- Sits at each end of a servo motor's rotor core, backs the ends of the magnets, and takes the correcting weight when the rotor is balanced.
- Shaft seat: 32.05 mm in diameter; the ring must not creep on it.
- Core: 52 mm outside, flat end face.
- Magnets: ten, of alternating polarity, on the core, flush with its end. They reach 57.7 mm in diameter at their edges and 62.4 mm at their crowns.
- The stator's bore round it all is 64 mm.
- Free length beyond the core at the rear end: 5.5 mm.
- At the front end a shaft collar, 37 mm in diameter, stands 2.66 mm from the core. The ring fills that gap and sets the core's place along the shaft.
- Up to 5,000 rpm, magnets at about 125 °C.
- Balancing adds putty by hand. The rotor weighs about 2 kg.
- 40,000 a year.

A ring lying across the ends of north and south poles would short their flux if it were ordinary steel. Stainless 304 is practically non-magnetic, and can still be stamped from strip.

The outside is 60 mm. That covers the magnets' ends past their edges, stays inside their crowns, and leaves 2 mm to the stator's bore all round.

For balancing there are ten 8 mm holes on a 46 mm circle. They start 0.5 mm outside the collar and reach 1 mm past the core, over the magnets' flush ends. Core and magnets close them into small cups; each takes π/4 × 8² × 2.66 = 134 mm³ of putty. Adding weight this way leaves magnets and core uncut.

The cups' size follows from the rotor's error: a pressed core and glued magnets can easily bring 0.02 mm of eccentricity, 40 g mm on a 2 kg rotor. With putty of 2 g/cm³ a full cup gives 0.267 g × 23 mm = 6.2 g mm, and five side by side give 3.24 times that, 20 g mm a ring. Both rings together correct 40 g mm, and what grade G2.5 lets the rotor keep at 5,000 rpm (9.5 g mm) is the margin. Holes of 4 mm, wholly over the core, would give only 5 g mm a ring: 10 g mm for both, or 0.005 mm, hardly more than the rotor may keep anyway.

Thickness is 2.66 mm: well within the free length at the rear, and exactly the gap between collar and core at the front, so any change of thickness there moves the core. The bore is ground to 32 mm after stamping, since a 0.05 mm press fit is finer than a punched edge gives.

The part in OpenSCAD (millimetres):

```openscad
// Balance ring. The holes take balancing putty.

$fn = 96;

balance_d = 60;
balance_t = 2.66;
balance_hole_d = 8;
balance_pcd = 46;
balance_holes = 10;
core_seat_d = 32;

eps = 0.01;

module tube(outside, bore, length) {
    linear_extrude(length)
        difference() {
            circle(d = outside);
            circle(d = bore);
        }
}

difference() {
    tube(balance_d, core_seat_d, balance_t);
    for (i = [0 : balance_holes - 1])
        rotate([0, 0, i * 360 / balance_holes])
            translate([balance_pcd / 2, 0, -eps])
                cylinder(d = balance_hole_d, h = balance_t + 2 * eps);
}
```
